Each tooth of a wound stator needs a piece at both ends that keeps the wire off the steel and the coil in shape. Sizes are radii from the motor's axis, or heights above the stack's end.
- Tooth: 10 mm wide, from its shoe at radius 38.5 to the yoke at 54.5. Twelve teeth, 30 degrees apart.
- Slot liner: 0.5 mm thick, already in place. It covers the tooth's flanks and stands 1.5 mm out of the stack at each end.
- Coil: 37 turns of 1.18 mm wire, building up to 6.9 mm thick near the yoke, where it reaches 12.5 mm from the tooth's middle.
- The winding needle passes between neighbouring teeth through slot mouths of 3 mm.
- A rotor of radius 36.6 turns inside.
- At the rear end a flat ring board that joins the coils rests on these pieces, at most 13 mm above the stack.
- Up to 410 V and 150 °C; glued to the stack before winding, set in resin afterwards.
- 480,000 a year.

One shape serves both ends, and half a million a year call for moulding. Glass-filled PA6 stays stiff under the pull of the wire; its life at 150 °C is to be tested. The piece parts on the face that lies on the steel, so all draft runs one way.

A saddle 2.5 mm high and as wide as the tooth lifts the wire off the stack, and its edges are rounded by 1 mm for the bend. A cheek at each end holds the turns. The coil tops out at 2.5 + 6.9 = 9.4 mm, so cheeks of 11 mm contain it, and the outer one gives the ring board a seat clear of the wire.

The outer cheek is 25 mm wide, as wide as the coil. The inner one is only 16 mm, which leaves 3.8 mm to its neighbour, more than the slot mouth below. It begins at radius 37.2, so the rotor clears it by 0.6 mm.

The model, in OpenSCAD:

```openscad
// Tooth insulator. Stands on the end of a tooth that lies along x.

$fn = 96;

TOOTH_W = 10;
SHOE_R = 38.5;
YOKE_R = 54.5;

// tooth insulator
CAP_T = 2.5;
CHEEK_H = 11;
CHEEK_T = 1.3;
CHEEK_IN_W = 16;
CHEEK_OUT_W = 25;
DRAFT = 0.6;

CAP_TAPER = 0.1;  // the cap's top is this much narrower than its foot
CAP_FILLET = 1;
CAP_OVERLAP = 0.5;  // the cap's reach into each cheek

// Section across the tooth, with only the upper corners rounded
module cap_profile() {
    intersection() {
        offset(r = CAP_FILLET) offset(delta = -CAP_FILLET)
            polygon([
                [-(TOOTH_W + CAP_TAPER) / 2, -CAP_T],
                [(TOOTH_W + CAP_TAPER) / 2, -CAP_T],
                [(TOOTH_W - CAP_TAPER) / 2, CAP_T],
                [-(TOOTH_W - CAP_TAPER) / 2, CAP_T]
            ]);
        translate([-TOOTH_W, 0])
            square([2 * TOOTH_W, 2 * CAP_T]);
    }
}

module cap() {
    translate([SHOE_R - CAP_OVERLAP, 0, 0])
        rotate([90, 0, 90])
            linear_extrude(height = YOKE_R - SHOE_R + 2 * CAP_OVERLAP)
                cap_profile();
}

// Upright plate, drafted on all four sides
module cheek(width) {
    inset = 2 * CHEEK_H * tan(DRAFT);
    linear_extrude(height = CHEEK_H, scale = [1 - inset / CHEEK_T, 1 - inset / width])
        square([CHEEK_T, width], center = true);
}

union() {
    cap();
    translate([SHOE_R - CHEEK_T / 2, 0, 0])
        cheek(CHEEK_IN_W);
    translate([YOKE_R + CHEEK_T / 2, 0, 0])
        cheek(CHEEK_OUT_W);
}
```
